This plate closes the bottom of a driverless cart's battery bay and ties its four walls together. Take the middle of the bay as datum, x along the cart. Two cross plates face each other at x = ±245 mm, and the side skins' inner faces are at y = ±546. At the middle of each side skin a sensor hood, 208 wide, reaches 70 inwards through the plate's level.

A floor tag reader, 80 mm square, sits at the datum on top of the plate and looks down. Its two M4 screws are at y = ±47. Its coil wants about 45 mm free of steel on all sides, apart from whatever holds it. The battery stands on its own rails, at |y| of 160 and more, so the plate carries only the reader, which weighs 160 g. Dry indoor floors; 30 a year.

The plate ties and closes; it hardly carries. A flat laser-cut sheet of 4 mm S235 is enough, and it welds well to the cross plates and skins. It fills the bay at 490 x 1,092 mm.

Each long edge gets a notch of 210 x 71 mm, which leaves 1 mm round the hood, so the plate drops in without forcing it.

The reader decides the middle. A plain hole under it would leave steel close to the coil all round. I cut a window 170 mm square instead, which leaves 45 mm on each side of the reader. Two tongues, 20 mm wide and 45 long, reach in from the window's edges and stop level with the reader's sides, so they carry its screw lugs without passing under the coil. The M4 threads are cut straight into the 4 mm sheet, which is plenty for 160 g and saves nuts that nobody could reach from above.

The part in CadQuery (millimetres):

```python
"""Floor plate."""

import cadquery as cq

WIDTH = 1100
SHEET = 4
NOTCH_W = 200
HOOD_DEPTH, HOOD_ROOM = 70, 1
BULKHEAD_X = 245
READER_SQ = 80
READER_WINDOW = 170
READER_TONGUE = 20
EAR = 14
INNER_Y = WIDTH / 2 - SHEET
SIDES = (-1, 1)
READER_SCREWS = [(0, s * (READER_SQ + EAR) / 2) for s in SIDES]

notches = (
    cq.Workplane("XY")
    .pushPoints([(0, s * INNER_Y) for s in SIDES])
    .rect(NOTCH_W + 2 * (SHEET + HOOD_ROOM), 2 * (HOOD_DEPTH + HOOD_ROOM))
    .extrude(SHEET)
)

window = (
    cq.Workplane("XY")
    .rect(READER_WINDOW, READER_WINDOW)
    .extrude(SHEET)
    .edges("|Z")
    .fillet(10)
)

tongues = (
    cq.Workplane("XY")
    .pushPoints([(0, s * (READER_WINDOW + READER_SQ) / 4) for s in SIDES])
    .rect(READER_TONGUE, (READER_WINDOW - READER_SQ) / 2)
    .extrude(SHEET)
)

floor = (
    cq.Workplane("XY")
    .rect(2 * BULKHEAD_X, 2 * INNER_Y)
    .extrude(SHEET)
    .cut(notches)
    .cut(window)
    .union(tongues)
    .faces(">Z")
    .workplane(origin=(0, 0, 0))
    .pushPoints(READER_SCREWS)
    .hole(4)
)

result = floor
```
